This link joins a welding robot's elbow joint to its forearm roll joint. Datum: elbow axis at the centre plane; x rearward, y right, z up, mm.

- Elbow reducer: seat y = 26 facing right, pilot 122, flange 145, sixteen M6 on 134. Motor: face y = −31, pilot 70, four M6 on 90, seal 52 × 7. Grease between.
- Roll reducer: axis z = 210, seat x = −205 facing forward, body 115, twelve M5 on 132. Its 60 flange motor lies 124 to the left and 6.5 up, on a plate that slides to tighten the belt: seat x = −140 facing forward, two M5 80 apart; belt at x = −126, fitted from behind; a cover closes its room at x = −120 with six M4.
- Feeder bracket: two M8 at x = 88, y = 2, z = 24 and 54.
- Junction: two M4 at x = −165, y = 88, z = 188 and 232. Clip: M6 at −150, 96, 118.
- Four 7 leads cross to the left.
- A buffer of 32 at radius 98 stops it at 93° up and 86° down, with 8 kN.

Peak torque is 600 N m. It hangs 560 from the shoulder, so save weight. 600 a year; no metal moulds.

A356 aluminium is chosen for weight: each kilogram here costs the shoulder 9.81 × 0.56 = 5.5 N m. Sand casting needs no metal mould and can core the grease room, the neck and the belt room.

Two barrels form the body, 157 mm across for the elbow reducer and 166 mm for the roll reducer. A hollow neck with a 7 mm wall joins them. A cored window of about 46 mm through the neck takes the four leads to the left side.

The belt room is a drop-shaped housing round both pulleys, open at the back for fitting the belt. The roll motor's seat faces forward on its lobe, so the motor lies beside the barrel and adds no length behind.

Two cast ears meet the buffer, one at each end of travel. A lug behind the elbow barrel takes the feeder bracket. The casting is made on its side and milled from four sides. The elbow motor's pilot is set up from its reducer's bore, as gear and seal need them in line.

The model, in CadQuery:

```python
"""Elbow."""

import math
import cadquery as cq


def pos(x, y, z):
    return cq.Location(cq.Vector(x, y, z))


def turn(angle):
    """A turn about z."""
    return cq.Location((0, 0, 0), (0, 0, 1), angle)


ELBOW_OFFSET = 210  # J3 to the J4 line
TRAVEL = {"J1": (-165, 165), "J2": (-75, 135), "J3": (-83, 90), "J4": (-180, 180), "J5": (-130, 130), "J6": (-360, 360)}  # degrees; J3 is the elbow joint, J4 the forearm's roll
DOWN = cq.Location((0, 0, 0), (1, 0, 0), 180)
LEFT = cq.Location((0, 0, 0), (1, 0, 0), 90)
RIGHT = cq.Location((0, 0, 0), (1, 0, 0), -90)
FRONT = cq.Location((0, 0, 0), (0, 1, 0), -90)
REAR = cq.Location((0, 0, 0), (0, 1, 0), 90)
STOCK = 3  # on cast faces that are machined
DRAFT = 1.5
PITCH = {2.5: 0.45, 3: 0.5, 4: 0.7, 5: 0.8, 6: 1, 8: 1.25, 10: 1.5, 12: 1.75}
TAP_DRILL = {2.5: 2.05, 3: 2.5, 4: 3.3, 5: 4.2, 6: 5, 8: 6.8, 10: 8.5, 12: 10.2}
NOTCH_WIDTH = 8
NOTCH_LENGTH = 16
PLUG = 10  # thread of the grease ports

J3_MOTOR = {"side": 80, "pcd": 90, "screw": 6, "pilot": 70}  # 750 W
J3_GEAR = {"od": 145, "pcd": 134, "screw": 6, "pilot": 122, "flange": 18}
J4_GEAR = {"pcd": 132, "count": 12, "screw": 5, "body": 115}  # size 32
CASE_SCREWS = 16
PILOT_LENGTH = 14
MOTOR_TO_SEAT = 57  # motor flange to the cycloidal reducer's seat, J1 to J3
SEAL_D = 35
SEAL_OD = 52
SEAL_DEPTH = 13
BELT_PITCH = 5
J4_BELT = {"teeth": 90, "small": 30, "large": 50}


def pitch_radius(teeth):
    return teeth * BELT_PITCH / (2 * math.pi)


def centres(belt):
    """Distance between the pulleys of a taut belt."""
    length = belt["teeth"] * BELT_PITCH
    small, large = pitch_radius(belt["small"]), pitch_radius(belt["large"])
    span = length / 2
    for _ in range(20):
        lean = math.asin((large - small) / span)
        span = (length - large * (math.pi + 2 * lean) - small * (math.pi - 2 * lean)) / (2 * math.cos(lean))
    return span


def outline(at, *corners):
    """A closed wire in the plane at, through corners (u, v) or (u, v, radius)."""
    points, bends = [cq.Vector(c[0], c[1]) for c in corners], []
    for k, corner in enumerate(corners):
        p, r = points[k], corner[2] if len(corner) > 2 else 0
        if r:
            a, b = (points[k - 1] - p).normalized(), (points[(k + 1) % len(points)] - p).normalized()
            half = a.getAngle(b) / 2
            bends.append((p + a * (r / math.tan(half)), p + (a + b).normalized() * (r / math.sin(half) - r), p + b * (r / math.tan(half))))
        else:
            bends.append((p,))
    edges = []
    for bend, following in zip(bends, bends[1:] + bends[:1]):
        if len(bend) == 3:
            edges.append(cq.Edge.makeThreePointArc(*bend))
        if (bend[-1] - following[0]).Length > 1e-6:
            edges.append(cq.Edge.makeLine(bend[-1], following[0]))
    return cq.Wire.assembleEdges(edges).moved(at)


def rectangle(u0, u1, v0, v1, r=0):
    return (u0, v0, r), (u1, v0, r), (u1, v1, r), (u0, v1, r)


def inset(corners, by):
    """The corners of an anticlockwise outline, moved inward."""
    points, moved = [cq.Vector(c[0], c[1]) for c in corners], []
    for k, corner in enumerate(corners):
        a, b = (points[k] - points[k - 1]).normalized(), (points[(k + 1) % len(points)] - points[k]).normalized()
        p = points[k] + cq.Vector(-a.y - b.y, a.x + b.x) * (by / (1 + a.dot(b)))
        r = corner[2] if len(corner) > 2 else 0
        moved.append((p.x, p.y, r and max(r - by * math.copysign(1, a.cross(b).z), 1)))
    return moved


def spin(at, *corners):
    """A revolve about z of at: corners (diameter, z) or (diameter, z, radius)."""
    section = outline(at * LEFT, *[(c[0] / 2, *c[1:]) for c in corners])
    return cq.Workplane(cq.Plane(at * LEFT)).newObject([section]).toPending().revolve(360, (0, 0, 0), (0, 1, 0))


def drafted(at, corners, z0, z1, draft=DRAFT):
    """A prism that is widest at z = 0 of at, the parting, and narrows from there."""
    levels = sorted({z0, z1, min(max(0, z0), z1)})
    wires = [outline(at * pos(0, 0, z), *inset(corners, abs(z) * math.tan(math.radians(draft)))) for z in levels]
    return cq.Workplane(obj=cq.Solid.makeLoft(wires, True))


def flow(rows, section, count=16):
    """A smooth loft through section(*row), at even steps on curves that never overshoot the rows."""
    rates = [[(v - u) / (b[0] - a[0]) for u, v in zip(a, b)] for a, b in zip(rows, rows[1:])]
    slopes = [rates[0], *([2 * p * q / (p + q) if p * q > 0 else 0 for p, q in zip(a, b)] for a, b in zip(rates, rates[1:])), rates[-1]]
    wires = []
    for i in range(count):
        s = rows[0][0] + (rows[-1][0] - rows[0][0]) * i / (count - 1)
        k = min(sum(row[0] <= s for row in rows), len(rows) - 1) - 1
        h = rows[k + 1][0] - rows[k][0]
        t = (s - rows[k][0]) / h
        wires.append(section(*[(1 + 2 * t) * (1 - t) ** 2 * a + t * (1 - t) ** 2 * h * p + t * t * (3 - 2 * t) * b + t * t * (t - 1) * h * q for a, b, p, q in zip(rows[k], rows[k + 1], slopes[k], slopes[k + 1])]))
    return cq.Workplane(obj=cq.Solid.makeLoft(wires))


def blend(body, feature, radius):
    """Joins the feature to the body and fillets the corners where they meet."""
    joined = body.union(feature)
    old = cq.Compound.makeCompound(body.edges().vals() + feature.edges().vals())

    def is_new(edge):
        return cq.Vertex.makeVertex(*edge.positionAt(0.5).toTuple()).distance(old) > 1e-3

    return joined.edges().filter(is_new).fillet(radius)


def level_section(parting, wall=0):
    """Sections at height z of a link that is moulded along y: x0 to x1, y0 to y1, corner radius r."""

    def section(z, x0, x1, y0, y1, r):
        low, high = (abs(y - parting) * math.tan(math.radians(2 * DRAFT)) for y in (y0, y1))
        corners = (x0, parting), (x0 + low, y0, r), (x1 - low, y0, r), (x1, parting), (x1 - high, y1, r), (x0 + high, y1, r)
        return outline(pos(0, 0, z), *inset(corners, wall))

    return section


def polar(r, degrees):
    return r * math.cos(math.radians(degrees)), r * math.sin(math.radians(degrees))


def flat(at, length, width, r, over=9):
    """Cutter of a milled face with corner radius r; over: how high the cast metal may stand above it."""
    return cq.Workplane(cq.Plane(at)).placeSketch(cq.Sketch().rect(length, width).vertices().fillet(r)).extrude(over)


def seat(at, d, depth, lead=0, over=0):
    """Cutter of a round recess or bore. lead: the chamfer of a fit."""
    mouth = [(d, -lead), (d + 2 * lead, 0), (0, 0)] if lead else [(d, over), (0, over)]
    return spin(at, (0, -depth), (d, -depth), *mouth)


def ring(at, pcd, count, start=0):
    return [at * turn(start + k * 360 / count) * pos(pcd / 2, 0, 0) for k in range(count)]


def holes(places, *corners):
    cutter = spin(cq.Location(), *corners).val()
    return cq.Workplane().newObject([cutter.moved(place) for place in places])


def tapped(places, size, depth):
    core, bottom = TAP_DRILL[size], depth + 3 * PITCH[size]
    return holes(places, (0, -bottom), (core, -bottom), (core, -depth), (size, -depth), (size, 0), (0, 0))


def tapped_through(places, size, depth):
    return holes(places, (0, -depth), (size, -depth), (size, 0), (0, 0))


def notch(at, r, depth):
    """A zero notch in the face z = 0 of at, outward along x from radius r."""
    return flat(at * pos(r + NOTCH_LENGTH / 2, 0, -depth), NOTCH_LENGTH, NOTCH_WIDTH, r=3.5, over=depth + STOCK)


def motor_features(at, motor):
    """Pilot, seal seat and screws of a servo that drives a cycloidal reducer. The through bore is cut with the reducer's seat, and the pilot is set up from it."""
    return [
        seat(at, motor["pilot"], 4, lead=0.5),
        seat(at * pos(0, 0, -4), SEAL_OD, SEAL_DEPTH - 4, lead=0.8),
        seat(at * pos(0, 0, -SEAL_DEPTH - 6) * DOWN, SEAL_D + 7, SEAL_DEPTH + 7 + 2 * STOCK),
        tapped(ring(at, motor["pcd"], 4, 45), motor["screw"], 2 * motor["screw"]),
    ]


def case_features(at, gear):
    """Pilot and screws of a cycloidal reducer's case."""
    return [
        seat(at, gear["pilot"], PILOT_LENGTH + 2, lead=1),
        tapped(ring(at, gear["pcd"], CASE_SCREWS, 180 / CASE_SCREWS), gear["screw"], 2 * gear["screw"] + 2),
    ]


def grease_room(at, gear, motor):
    """The cored room between a motor's wall and its reducer, with the core's print; at is the reducer's seat."""
    floor = SEAL_DEPTH + 4 - MOTOR_TO_SEAT
    pcd, pilot = motor["pcd"], gear["pilot"]
    return spin(at, (0, floor), (pcd - 22, floor), (pcd - 18, floor + 8), (pilot - 12, floor + 16), (pilot - 8, -22), (pilot - 13, 45), (0, 45))


BUFFER_D = 32
OVERRUN = 3


def stop_ear(axis, face, width, r0, r1, z0, z1):
    """A cast ear whose flank at the angle face meets a buffer; width runs away from the buffer."""
    corners = [(r0, 0, 5), (r1, 0, 5), (r1, width, 5), (r0, width, 5)]
    return drafted(axis * turn(face), corners if width > 0 else corners[::-1], z0, z1, 2 * DRAFT)


J3_SEAT = 26
J3_BUFFER_R = 98
J3_BARREL, J3_RIM, J4_BARREL = 157, J3_SEAT + J3_GEAR["flange"], 166
J3_MOTOR_AT, J3_SEAT_AT = pos(0, J3_SEAT - MOTOR_TO_SEAT, 0) * LEFT, pos(0, J3_SEAT, 0) * RIGHT
J3_RIM_AT = pos(0, J3_RIM, 0) * RIGHT
J4_AXIS = pos(0, 0, ELBOW_OFFSET)
J4_SEAT = -205
LOBE_FRONT = -140
COVER_JOINT = -120
LOBE_ANGLE, LOBE_R, LOBE_TAPER = 3, 47, 5
J4_SEAT_AT = J4_AXIS * pos(J4_SEAT, 0, 0) * FRONT
LOBE = J4_AXIS * REAR * turn(-90 - LOBE_ANGLE)  # x toward the J4 motor, z rearward
J4_PLATE_AT = LOBE * pos(centres(J4_BELT), 0, LOBE_FRONT) * DOWN
J4_PLATE_SCREWS = [J4_PLATE_AT * pos(0, side * 40, 0) for side in (-1, 1)]
WINDOW, WINDOW_D = (-126, 0, 80), 46  # the leads' way through the neck
LUG_X, LUG_TOP, LUG_LEFT, LUG_RIGHT = 88, 76, -24, 28
RISER_SCREWS = [pos(LUG_X, (LUG_LEFT + LUG_RIGHT) / 2, z) * REAR for z in (24, 54)]
JUNCTION_Y = 88
JUNCTION_AXIS = J4_AXIS * pos(-165, 0, 0) * RIGHT
JUNCTION_AT = JUNCTION_AXIS * pos(0, 0, JUNCTION_Y)
JUNCTION_SCREWS = [JUNCTION_AT * pos(0, side * 22, 0) for side in (-1, 1)]
ELBOW_CLIP = pos(-150, 96, 118) * RIGHT  # for the harnesses from the arm
J3_PLUGS = ring(J3_MOTOR_AT, 102, 2, 90)
ELBOW_NECK = [(-42, -64, -5, -22, 25, 12), (0, -101, -5, -24, 27, 13), (40, -139, -8, -25, 28, 14), (75, -171, -26, -27, 29, 15), (100, -190, -84, -35, 35, 17), (125, -199, -122, -48, 48, 20), (175, -201, -126, -64, 64, 22)]
COVER_SPOTS = [polar(J4_BARREL / 2 - 6, angle) for angle in (-75, 75, -165, 130)] + [(centres(J4_BELT) + x, y) for x, y in (polar(LOBE_R - 6, -50), polar(LOBE_R - 6, 50))]
ELBOW_CUTS = [
    flat(J3_RIM_AT * turn(180), 230, 230, r=40, over=5),
    seat(J3_RIM_AT, J3_GEAR["od"] + 2, J3_GEAR["flange"]),
    *case_features(J3_SEAT_AT, J3_GEAR),
    notch(J3_RIM_AT * turn(-90), 71, 5),
    flat(JUNCTION_AT, 60, 84, r=10),
    tapped(JUNCTION_SCREWS, 4, 8),
    seat(ELBOW_CLIP, 36, 0, over=5),
    tapped([ELBOW_CLIP], 6, 13),
    seat(J3_MOTOR_AT, J3_MOTOR["side"] + 52, 0, over=5),
    *motor_features(J3_MOTOR_AT, J3_MOTOR),
    tapped_through(J3_PLUGS, PLUG, 36),
    seat(J4_SEAT_AT, J4_BARREL + 30, 0, over=9),
    seat(J4_SEAT_AT, J4_GEAR["body"], 24, lead=0.8),
    tapped(ring(J4_SEAT_AT, J4_GEAR["pcd"], J4_GEAR["count"], 15), J4_GEAR["screw"], 13),
    flat(J4_PLATE_AT * pos(8, 0, 0), 92, 2 * LOBE_R + 20, r=10),
    seat(J4_PLATE_AT, 58, 9),
    tapped(J4_PLATE_SCREWS, 5, 13),
    flat(pos(LUG_X, (LUG_LEFT + LUG_RIGHT) / 2, LUG_TOP / 2) * REAR, LUG_TOP + 30, LUG_RIGHT - LUG_LEFT + 12, r=10, over=20),
    tapped(RISER_SCREWS, 8, 18),
    flat(LOBE * pos(44, 0, COVER_JOINT), 290, J4_BARREL + 10, r=40),
    tapped([LOBE * pos(x, y, COVER_JOINT) for x, y in COVER_SPOTS], 4, 10),
]


def drop(z, height, by=0):
    """The J4 belt's housing from height z of LOBE, its outline inset by so much."""
    reach, half = centres(J4_BELT), LOBE_R - by
    x, y = polar(half, 90 - LOBE_TAPER)
    root = y + (reach + x) * math.tan(math.radians(LOBE_TAPER))
    lobe = (
        cq.Workplane("XY", origin=(0, 0, z))
        .moveTo(0, -root)
        .lineTo(reach + x, -y)
        .threePointArc((reach + half, 0), (reach + x, y))
        .lineTo(0, root)
        .close()
        .extrude(height)
    )
    body = (
        cq.Workplane("XY", origin=(0, 0, z))
        .circle(J4_BARREL / 2 - by)
        .extrude(height)
        .union(lobe)
        .edges("|Z")
        .filter(lambda e: 20 < e.Center().x < reach - 20)
        .fillet(60 + by)
    )
    return cq.Workplane(obj=body.val().moved(LOBE))


def elbow_skin():
    """As cast, with its stock; the mould parts at y = 0."""
    motor_end = J3_SEAT - MOTOR_TO_SEAT
    reach = OVERRUN + math.degrees(math.asin(BUFFER_D / 2 / J3_BUFFER_R))
    barrel = spin(J4_SEAT_AT, (0, STOCK + 3), (J4_BARREL - 1, STOCK - 1), (J4_BARREL - 3, J4_SEAT - LOBE_FRONT - 5), (0, J4_SEAT - LOBE_FRONT - 5))
    elbow = blend(barrel, flow(ELBOW_NECK, level_section(0), 14), 4)

    # the belt's housing
    sides = (
        cq.Workplane("XY")
        .polyline([(LOBE_FRONT - 1, -180), (COVER_JOINT + 4, -180), (COVER_JOINT + 8, 0), (COVER_JOINT + 4, 180), (LOBE_FRONT - 1, 180), (LOBE_FRONT - 5, 0)])
        .close()
        .extrude(2 * ELBOW_OFFSET)
    )
    housing = drop(LOBE_FRONT - 12, COVER_JOINT - LOBE_FRONT + 24).intersect(sides)

    elbow = (
        elbow.union(housing)
        .union(spin(RIGHT, (0, motor_end - STOCK), (124, motor_end - STOCK), (130, motor_end + 7), (142, motor_end + 7), (145, motor_end + 3), (J3_BARREL - 2, motor_end + 3, 3), (J3_BARREL + 0.5, 0), (J3_BARREL - 1.5, J3_RIM + STOCK), (0, J3_RIM + STOCK)))
        .union(drafted(LEFT, rectangle(25, LUG_X + STOCK + 1, 4, LUG_TOP, 4), -LUG_RIGHT, -LUG_LEFT))
        .union(stop_ear(LEFT, TRAVEL["J3"][1] - 90 + reach, 34, 66, J3_BUFFER_R + 6, -J3_RIM - STOCK, 1))
        .union(stop_ear(LEFT, TRAVEL["J3"][0] - 90 - reach, -20, 72, J3_BUFFER_R + 8, -J3_RIM - STOCK, 1))
        .union(spin(ELBOW_CLIP, (0, -60), (27, -60), (22, STOCK), (0, STOCK)))
    )
    return blend(elbow, drafted(JUNCTION_AXIS, rectangle(-22, 22, -34, 34, 8), 50, JUNCTION_Y + STOCK), 5)


def elbow_room():
    """The belt's room, the J4 barrel's, the neck's and the J3 grease room, with the cores' prints."""
    sides = (
        cq.Workplane("XY")
        .polyline([(LOBE_FRONT, -180), (COVER_JOINT + 24, -180), (COVER_JOINT + 30, 0), (COVER_JOINT + 24, 180), (LOBE_FRONT, 180)])
        .close()
        .extrude(2 * ELBOW_OFFSET)
    )
    neck = flow([(15, -115, -60, -24, 27, 14), (45, -143, -58, -25, 28, 14), (75, -171, -56, -27, 29, 15), (100, -190, -88, -35, 35, 17), (125, -194, -124, -48, 48, 20), (160, -190, -134, -56, 56, 22)], level_section(0, 7), 10)
    body = J4_GEAR["body"]
    return (
        drop(LOBE_FRONT + 6, 60, 12)
        .intersect(sides)
        .union(neck)
        .cut(cq.Workplane("XZ").cylinder(120, (J3_BARREL - 8) / 2))
        .cut(cq.Workplane("XZ", origin=WINDOW).cylinder(120, (WINDOW_D + 12) / 2))
        .union(spin(J4_SEAT_AT, (0, 40), (body - 14, 36), (body - 8, 0), (body - 8, -22), (J4_BARREL - 20, -22, 5), (J4_BARREL - 20, -58, 5), (J4_BARREL - 30, -62), (J4_BARREL - 30, -80), (0, -80)))
        .union(spin(pos(*WINDOW) * RIGHT, (0, -58), (WINDOW_D - 2, -58), (WINDOW_D + 2, 0), (WINDOW_D - 2, 58), (0, 58)))
        .union(grease_room(J3_SEAT_AT, J3_GEAR, J3_MOTOR))
    )


result = elbow_skin().cut(elbow_room())
for cutter in ELBOW_CUTS:
    result = result.cut(cutter)
```
